- Spacer and cross beam between the two side rails of a curved roller conveyor; 900 needed a year.
- Distances run from the inner rail's web. The webs are 502 mm apart.
- A turned plug is pressed into each end. Its 3 mm collar lies between this part and the web; its knurled shank suits a 20 mm bore and goes 19 mm in.
- Two upright strips rest on top, 167 and 335 mm from the datum, and press down with up to 545 N each. They will be cut to suit the part's height.
- Turning rollers pass close by on both sides: nothing may lie more than 14 mm from the part's axis.
- The part's length helps to set the track width, which 24 clamped axle rows set as well, so the two must agree.
- Dry indoor use, 0 to 40 °C.

This is a short beam with two loads, and the room around it is round, so a tube fits best. Precision S235 tube, 25 × 2.5 mm, already has the 20 mm bore that the plugs need and stays 1.5 mm inside the room limit.

Bending is highest between the strips: 545 N × 167 mm / 906 mm³ = 100 MPa, against a yield of 235 MPa.

Length matters more than strength. The webs are 502 mm apart and the collars take 3 mm each, so the tube is 496 mm long. It is sawn, then faced to ±0.1 mm, because a tie that disagreed with the axle rows would make the rails lean when everything is tightened. The rims are only broken by 0.1 mm, which keeps nearly the whole end face for the collar. Zinc plating follows.

The model, in build123d:

```python
"""Tie tube, along Z; its end at z = 0 lies a collar's 3 mm from the inner rail's web."""

from build123d import *

CLEAR_WIDTH = 502  # installation length of the rollers of a 500 track
EDGE_BREAK = 0.1  # on the rims of faced tubes
TIE_D = 25
TIE_WALL = 2.5
TIE_BORE = TIE_D - 2 * TIE_WALL
PLUG_COLLAR = 3
TIE_TUBE_L = CLEAR_WIDTH - 2 * PLUG_COLLAR
outside = TIE_D
bore = TIE_BORE
length = TIE_TUBE_L

with BuildPart() as tube:
    with BuildSketch():
        Circle(outside / 2)
        Circle(bore / 2, mode=Mode.SUBTRACT)
    extrude(amount=length)
    chamfer(tube.edges().filter_by(GeomType.CIRCLE), EDGE_BREAK)

result = tube.part
```
